A thermal camera looks out through a germanium disc, which is brittle and costly. This part seals it in the housing's faceplate.

- The seat is a flat-bottomed recess in the faceplate, 82.2 mm in diameter, round a 60 mm opening.
- The disc is 68.6 mm in diameter and 3 mm thick.
- A clamping ring, 82 mm outside, holds the disc in a 3 mm deep recess of its own, so disc and ring present one flush face to the seat.
- Four M3 screws come from inside the housing on a 75 mm circle and thread into the ring. Their holes must not let water in.
- Disc and ring stand 0.8 mm off the seat when clamped.
- The 60 mm view stays free.
- Rain, sun, -10 to +45 °C. 200 a year.

There are two leak paths: past the edge of the disc, and along the four screws. Because disc and clamping ring are flush, one flat ring can lie under both and close both paths. A narrow gasket under the disc alone would leave the screw holes open.

It is 1.5 mm closed-cell EPDM sponge, whose cells take up the squeeze. At 0.8 mm it is squeezed by 47 %. Solid rubber fails here. It keeps its volume and the recess wall shuts it in, so a 1 mm ring pressed to 0.8 mm would swell inward and leave about 53 mm of the 60 mm view, and four M3 screws cannot press it that far. A 1 mm sponge would be squeezed by only 0.2 mm, which the tolerances of sheet and recess can use up. Nothing stops the screws at 0.8 mm, so they go in with threadlocker and are turned evenly, only until the clamping ring stands 3.5 mm proud of the faceplate.

The sponge also keeps the germanium off the faceplate and spreads the clamping, so no high spot of the seat can crack it. In front the disc bears on the clamping ring's bare metal lip, which must be flat and free of burrs.

The ring fills the recess at 82.2 mm, which centres it, and its bore is 60 mm, the same as the opening. The disc then rests on a band 4.3 mm wide. The four holes are 3.2 mm, close round the M3 screws so that rubber presses round each one. Laser cutting from sheet gives clean small holes without a die.

The part in CadQuery (millimetres):

```python
"""Bezel gasket. Lies under both the window and the bezel's screws"""

import cadquery as cq

GASKET_T = 1.5  # closed-cell EPDM sponge, free; it is squeezed to 0.8
BEZEL_R = 41
BEZEL_BORE_R = 30
BEZEL_BOLT_R = 37.5

gasket = (
    cq.Workplane("XY")
    .circle(BEZEL_R + 0.1)
    .circle(BEZEL_BORE_R)
    .extrude(GASKET_T)
)

BEZEL_SCREWS = (
    cq.Workplane("XY")
    .polarArray(BEZEL_BOLT_R, 45, 360, 4)
    .circle(3.2 / 2)
    .extrude(GASKET_T)
)

result = gasket.cut(BEZEL_SCREWS)
```
